- Closes the motor side of a gear pump, centres the pump on a manifold and leads the oil into it at up to 20 MPa.
- Datum: manifold face, drive shaft axis at (0, 0). The pump body's face is 20 mm away.
- Manifold: bore 32, 10 deep, on the axis; 7 mm oil gallery at (-11, -27); M8 threads for long bolts at (11, -25) and (-33, 25).
- Pump body: 68 x 76 about (-11, 0). Delivery oil arrives at (-11, -11), suction oil stands at (-11, 10). Dowels of 4 mm at (18, 13) and (-40, -16). An O-ring in the body's face runs round the gear bores, the suction slot and (-11, -27), and needs a plain face opposite.
- Two M8 screws come through the body at (11, 25) and (-33, -25) and end 17.8 past its face.
- Shafts 11.96 in diameter at (0, 0), which passes through, and at (-22, 0). The first runs in a 12 x 22 x 7 lip seal that can't take pressure.
- Tank oil outside, a dry room on the motor side.
- 2,000 needed yearly.

Oil has to move 16 mm sideways, from the body's delivery slot to the manifold's gallery. A channel 6 wide and 5 deep in the inner face does this, so the body needs no hole in its wall. A 7 mm hole leads on, with a face O-ring of 1.78 cord in a 1.4 groove, squeezed 21%.

The pilot is 31.96 in diameter and 8 high, and carries an O-ring that keeps tank oil out of the dry room. Inside it sits the lip seal, in a 22 mm pocket. Grooves 1 mm deep run from both shafts to the suction side, so leakage drains away and the seal sees no delivery pressure.

I mill it from 6061-T6 flat bar: the shape is a plate with a short boss, and a die would save little. Pilot, seal bore and dowel holes are cut in one set-up because together they place the gears on the motor's axis. The two closing screws thread 17.8 mm deep into the plate.

The part in FreeCAD (millimetres):

```python
"""Pump front cover."""

import FreeCAD as App
import Part
from FreeCAD import Vector

M8 = 8
CLEAR_M8 = 9
GALLERY_D = 7
CHECK_Y = -27
GROOVE_W = 2.5
CENTRES = 22
PUMP_W, PUMP_H, PUMP_R, PUMP_X = 68, 76, 11, -CENTRES / 2
COVER_T = 20
PILOT_BORE = 32
PILOT_D = 31.96
PILOT_H = 8
SHAFT_HOLE = 13
LIP_SEAL_D = 22
LIP_SEAT = 8
PILOT_GROOVE_D = 29.1
PILOT_GROOVE_Z = -5.5
GEAR_AT = [(0, 0), (-CENTRES, 0)]
OUTLET = (PUMP_X, CHECK_Y)
DELIVERY, CHANNEL_W, CHANNEL_DEEP = (PUMP_X, -11), 6, 5  # the body's wall stays whole: a channel in the front cover leads on to the outlet
MOUNT_AT = [(PUMP_X + s * 22, -s * 25) for s in (1, -1)]
TIE_AT = [(x, -y) for x, y in MOUNT_AT]
DOWEL_AT = [(PUMP_X + 29, 13), (PUMP_X - 29, -16)]  # uneven, so that the body goes on one way only
DOWEL_PRESS = 3.98
CORD_GROOVE = 1.4
OUTLET_RING = 12.5  # middle of the outlet seal's groove
DRAIN_Y = 10
DRAIN_DEEP = 1


def turned(*profile):
    """The solid that a closed list of (diameter, z) gives about the z axis."""
    points = [Vector(d / 2, 0, z) for d, z in profile]
    face = Part.Face(Part.makePolygon(points + points[:1]))
    return face.revolve(Vector(0, 0, 0), Vector(0, 0, 1), 360)


def ring(outer, inner, z0, z1):
    return turned((inner, z0), (outer, z0), (outer, z1), (inner, z1))


def pump_block(height):
    block = Part.makeBox(PUMP_W, PUMP_H, height, Vector(PUMP_X - PUMP_W / 2, -PUMP_H / 2, 0))
    corners = [e for e in block.Edges if e.BoundBox.ZLength > height / 2]
    return block.makeFillet(PUMP_R, corners)


def band(line, width, deep):
    """What a cutter of that width sweeps along a line, down from the cover's top."""
    swept = []
    for start, end in zip(line, line[1:]):
        a, b = Vector(*start, COVER_T), Vector(*end, COVER_T)
        along = (b - a).normalize() * (width / 2)
        side = Vector(-along.y, along.x, 0)
        outline = Part.Wire([
            Part.LineSegment(a - side, b - side).toShape(),
            Part.Arc(b - side, b + along, b + side).toShape(),
            Part.LineSegment(b + side, a + side).toShape(),
            Part.Arc(a + side, a - along, a - side).toShape(),
        ])
        swept.append(Part.Face(outline).extrude(Vector(0, 0, -deep)))
    return swept


def drain_line():
    """From both shafts to the suction side, so that the shaft seal sees no delivery pressure."""
    return [GEAR_AT[0], (PUMP_X, DRAIN_Y), GEAR_AT[1]]


cover = pump_block(COVER_T)
cover = cover.fuse(turned((0, 0), (PILOT_D, 0), (PILOT_D, 0.5 - PILOT_H), (PILOT_D - 1, -PILOT_H), (0, -PILOT_H)))
cover = cover.removeSplitter()
cover = cover.cut(ring(PILOT_BORE, PILOT_GROOVE_D, PILOT_GROOVE_Z, PILOT_GROOVE_Z + GROOVE_W))
cover = cover.cut(turned((0, -PILOT_H), (LIP_SEAL_D + 1, -PILOT_H), (LIP_SEAL_D, 0.5 - PILOT_H), (LIP_SEAL_D, LIP_SEAT - PILOT_H),
                         (SHAFT_HOLE, LIP_SEAT - PILOT_H), (SHAFT_HOLE, COVER_T), (0, COVER_T)))
for places, d in ((MOUNT_AT, CLEAR_M8), (TIE_AT, M8), (DOWEL_AT, DOWEL_PRESS), ([OUTLET], GALLERY_D)):
    for x, y in places:
        cover = cover.cut(Part.makeCylinder(d / 2, COVER_T + 2, Vector(x, y, -1)))
cover = cover.cut(ring(OUTLET_RING + GROOVE_W, OUTLET_RING - GROOVE_W, 0, CORD_GROOVE).translated(Vector(*OUTLET, 0)))
for groove in band(drain_line(), GROOVE_W, DRAIN_DEEP) + band([DELIVERY, OUTLET], CHANNEL_W, CHANNEL_DEEP):
    cover = cover.cut(groove)

result = cover.removeSplitter()
Part.show(result)
```
